This is the last link before a robot's tool: it tilts between two fork cheeks and houses the tool axis's reducer. The datum is where tilt axis x and tool axis z cross. The cheeks' inner faces stand at x = ±37 mm and reach 86 mm from the tilt axis. At x = 33 mm the tilt reducer's output, 90 mm across, offers M5 threads on a 76 mm circle. On the other side a 52 mm bearing and its 52 mm seal fill x = −23 to −35 mm. The cheek there has ten 10.5 mm access holes on a 76 mm circle, which line up with the tilt reducer's threads at one tilt angle and are capped afterwards. The tool reducer seats at z = 127 mm: body 115 × 32.5 mm deep, flange 147 mm, M5 screws on a 132 mm circle. Its input bearing, 42 mm across, lies at z = 32 to 44 mm, and a greased bevel pair meets at the centre. Peak tilting torque is 300 N m. 150 a year.

Two hollow barrels cross here, and milling them from a block would turn most of it into chips. I sand-cast the body in A356 on one core and machine it from five sides; light metal also spares the tilt drive.

The cross barrel is 98 mm in diameter and 70 mm wide, with 2 mm to each cheek. The cup for the tool reducer widens only beyond z = 88 mm, just outside the cheeks' 86 mm sweep.

The tilt reducer's threads face inward, so M5 screws go in from the bearing side, right through the body. Of twelve places I use ten, as the other two would cut through the seat of the input bearing. At 7.5 kN each and friction of 0.12 they carry 10 × 7,500 × 0.12 × 0.038 = 342 N m, against 300.

The seats for both bearings and the reducer are bored after casting. Two M10 ports fill and drain the grease.

CAD program (build123d, mm):

```python
"""Tilting body."""

import math
from collections import namedtuple
from build123d import *

Holes = namedtuple("Holes", "at spots d depth kind through sink", defaults=("drill", True, None))  # kind: drill, tap or ream; sink: counterbore (d, height over "at")
Seat = namedtuple("Seat", "at d depth cored through lead_in ramp", defaults=(0, False, True, 0))  # a bore; cored: its size before machining; ramp: depth of a long lead-in
PITCH = {3: 0.5, 4: 0.7, 5: 0.8, 6: 1, 8: 1.25, 10: 1.5, 12: 1.75, 20: 2.5, 22: 1}
CLEAR = {3: 3.4, 4: 4.5, 5: 5.5, 6: 6.6, 8: 9, 10: 11, 12: 13.5, 20: 22}
BEARINGS = {"6002": (15, 32, 9), "6004": (20, 42, 12), "6201": (12, 32, 10), "6801": (12, 21, 5), "6804": (20, 32, 7), "6900": (10, 22, 6),
            "6806": (30, 42, 7), "6808": (40, 52, 7), "6812": (60, 78, 10)}
PRESSED_ON_SHAFT, SLIDE = ("6002", "6004", "6201", "6804", "6812", "6900"), 0.02
BEARING_BORE = {number: round(od + (SLIDE if number in PRESSED_ON_SHAFT else -(0.02 if od > 40 else 0.01)), 2) for number, (_, od, _) in BEARINGS.items()}
SEALS = {"Tube seal": (70, 90, 10), "Input seal": (30, 42, 7), "A4 seal": (45, 62, 8), "A5 seal": (30, 40, 7), "Shaft seal": (20, 30, 7), "Spindle seal": (15, 28, 7), "Tilt seal": (40, 52, 5)}
LEAD_IN = 0.5
RAMP_ANGLE = 30
DOWEL_D = 8
DOWEL_IN = 10
GREASE_WAY = 6  # the drilling behind a grease plug
DRAFT = 1.5
RAW = 5.5
X, Y, Z = Vector(1, 0, 0), Vector(0, 1, 0), Vector(0, 0, 1)
UP = (Align.CENTER, Align.CENTER, Align.MIN)
DOWN = (Align.CENTER, Align.CENTER, Align.MAX)


def sin(angle):
    return math.sin(math.radians(angle))


def cos(angle):
    return math.cos(math.radians(angle))


def polar(radius, angle):
    return radius * cos(angle), radius * sin(angle)


def ring(pcd, count, start=0):
    return [polar(pcd / 2, start + 360 * k / count) for k in range(count)]


def facing(normal, x=0, y=0, z=0, across=None):
    """A face at (x, y, z) that looks along normal; its own x lies along X, or along Y if it looks along X."""
    return Plane((x, y, z), x_dir=across or (Y if abs(normal.X) > 0.99 else X), z_dir=normal).location


def pin_holes(at, spots, d=DOWEL_D, depth=DOWEL_IN):
    return Holes(at, spots, d, depth, "ream", False)


def zero_hole(at):
    """Each axis but A1 is mastered where a gauge with two pins enters such a hole in both of its links."""
    return pin_holes(at, MIDDLE, 4, 6)


def grease_port(at, depth, sunk):
    """A plug's thread, and the drilling from there to the gears."""
    return [Holes(at, MIDDLE, 10, 12, "tap", False, (18, sunk)), Holes(at, MIDDLE, GREASE_WAY, depth, through=False)]


def places(holes, lift=0):
    return [holes.at * Pos(x, y, lift) for x, y in holes.spots]


SLOPE = sin(DRAFT) / cos(DRAFT)
MIDDLE = [(0, 0)]
FLANGE_L = 170
WAVE_OD = 147
WAVE_BODY = 115
WAVE_OUT_D = 90
WAVE_OUT_Z = 28
WAVE_CASE_BOLTS = ring(132, 12, 15)
WAVE_OUT_BOLTS = ring(76, 12, 15)
TILT_HALF = 35
TILT_HUB = 98
TILT_CUP_Z = 88
A6_SIDE, A5_SIDE = facing(-X, across=Z), facing(X, across=Z)  # at the datum, looking out through each cheek; their own x lies along the tool axis
A6_Z = FLANGE_L - 15 - WAVE_OUT_Z
CUP_FACE = (facing(Z, z=A6_Z), WAVE_OD + 12)
TILT_BEARING_X = TILT_HALF - SEALS["Tilt seal"][2] - BEARINGS["6808"][2]
TILT_BOLTS, TILT_SINK, TILT_SINK_X = [spot for spot in WAVE_OUT_BOLTS if spot[0] < 30], 10.5, 9
TILT_OUT_HOLES = Holes(A6_SIDE * Pos(0, 0, TILT_SINK_X), TILT_BOLTS, CLEAR[5], TILT_HALF + TILT_SINK_X - 2, sink=(TILT_SINK, TILT_HALF - TILT_SINK_X))
TILT_HOLES = [TILT_OUT_HOLES, Holes(facing(Z, z=A6_Z), WAVE_CASE_BOLTS, 5, 10.5, "tap", False)]
TILT_PORTS, TILT_ZERO_HOLE = [grease_port(facing(Y * side, 12, 47 * side), 25, 3) for side in (1, -1)], zero_hole(facing(-Y, 27, -TILT_HUB / 2))
TILT_SEATS = [Seat(A5_SIDE * Pos(0, 0, TILT_HALF), WAVE_OUT_D, 2), Seat(A6_SIDE * Pos(0, 0, TILT_HALF), BEARING_BORE["6808"], TILT_HALF - TILT_BEARING_X),
              Seat(A6_SIDE * Pos(0, 0, TILT_BEARING_X), 47, 45, lead_in=False),
              Seat(facing(Z, z=A6_Z), WAVE_BODY, 33, 48), Seat(facing(Z, z=A6_Z - 33), 58, 20), Seat(facing(Z, z=A6_Z - 53), BEARING_BORE["6004"], 64)]


def revolved(outline, at=Location(), mode=Mode.ADD):
    """Revolves an outline of (diameter, z) or (diameter, z, corner radius) about the z axis of at."""
    with BuildSketch(Plane(at * Plane.XZ.location)) as half:
        add(rounded([(d / 2, *rest) for d, *rest in outline]))
    revolve(half.sketch, Axis(at.position, Plane(at).z_dir), mode=mode)


def rounded(corners, radius=0):
    """A polygon of (x, y) or (x, y, corner radius)."""
    if sum(a[0] * b[1] - a[1] * b[0] for a, b in zip(corners, [*corners[1:], corners[0]])) < 0:
        corners = corners[::-1]
    with BuildSketch() as shape:
        Polygon(*[corner[:2] for corner in corners], align=None)
        for x, y, *own in corners:
            if size := own[0] if own else radius:
                fillet(shape.vertices().sort_by_distance((x, y))[0], size)
    return shape.sketch


def slab(sketch, height, at=Location(), mode=Mode.ADD, taper=0):
    extrude(at * sketch, height, dir=Plane(at).z_dir, taper=taper, mode=mode)


def rods(where, d, start, end, mode=Mode.ADD):
    with Locations(*[place * Pos(0, 0, start) for place in where]):
        Cylinder(d / 2, end - start, align=UP, mode=mode)


def face_off(at, d, height=20):
    rods([at], d, 0, height, Mode.SUBTRACT)


def draft_end(at, d):
    """Trims the stock on a round face that the parting, y = 0 of at, runs across."""
    with BuildPart() as waste:
        slab(rounded([*[(y, RAW - 0.75 * SLOPE * abs(y)) for y in (-d, 0, d)], (d, 20), (-d, 20)]), 2 * d, facing(X, -d))
        rods([Location()], d, 0, 19, Mode.INTERSECT)
    add(at * waste.part, mode=Mode.SUBTRACT)


def drill_depth(holes):
    """Drill size, and the depth of its full diameter."""
    under, beyond = {"tap": (PITCH.get(holes.d), 2 * PITCH.get(holes.d, 0)), "ream": (0.2 if holes.d <= 13 else 0.5, 1), "drill": (0, 0)}[holes.kind]
    return round(holes.d - under + 0.01, 1), holes.depth + beyond


def drill(*groups):
    for holes in groups:
        rods(places(holes), holes.d, -holes.depth, 0.5, Mode.SUBTRACT)
        if holes.sink:
            rods(places(holes), holes.sink[0], 0, holes.sink[1], Mode.SUBTRACT)
        if not holes.through:
            d, depth = drill_depth(holes)
            rods(places(holes), d, -depth, 0, Mode.SUBTRACT)
            with Locations(*places(holes, -depth)):
                Cone(0, d / 2, 0.3 * d, align=DOWN, mode=Mode.SUBTRACT)


def bore(*seats):
    for seat in seats:
        mouth = seat.d + 2 * (seat.ramp * sin(RAMP_ANGLE) / cos(RAMP_ANGLE) or LEAD_IN * seat.lead_in)
        revolved([(0, -seat.depth), (seat.d, -seat.depth), (seat.d, -(seat.ramp or LEAD_IN)), (mouth, 0), (mouth, 0.5), (0, 0.5)], seat.at, Mode.SUBTRACT)


def oblong(xs, ys, radius):
    return rounded([(xs[0], ys[0]), (xs[1], ys[0]), (xs[1], ys[1]), (xs[0], ys[1])], radius)


def tilting_body_casting():
    side = TILT_HALF + RAW
    with BuildPart() as casting:
        revolved([(0, -side), (TILT_HUB, -side), (TILT_HUB, side), (0, side)], facing(X))
        for face in (A6_SIDE, A5_SIDE):
            draft_end(face * Pos(0, 0, TILT_HALF), TILT_HUB + 2)
        revolved([(0, 10), (76, 10), (84, 50, 30), (104, 78, 6), (124, TILT_CUP_Z - 2, 4), (128, 106, 4), (WAVE_OD + 2, 110, 3), (WAVE_OD + 2, A6_Z + RAW), (0, A6_Z + RAW)])
        draft_end(*CUP_FACE)
    return casting.part


with BuildPart() as body:
    add(tilting_body_casting())
    face_off(*CUP_FACE)
    for side in (A6_SIDE, A5_SIDE):
        slab(oblong((-60, TILT_CUP_Z), (-70, 70), 0), 40, side * Pos(0, 0, TILT_HALF), Mode.SUBTRACT)
    bore(*TILT_SEATS)
    drill(*TILT_HOLES, *TILT_PORTS[0], *TILT_PORTS[1], TILT_ZERO_HOLE)

result = body.part
```
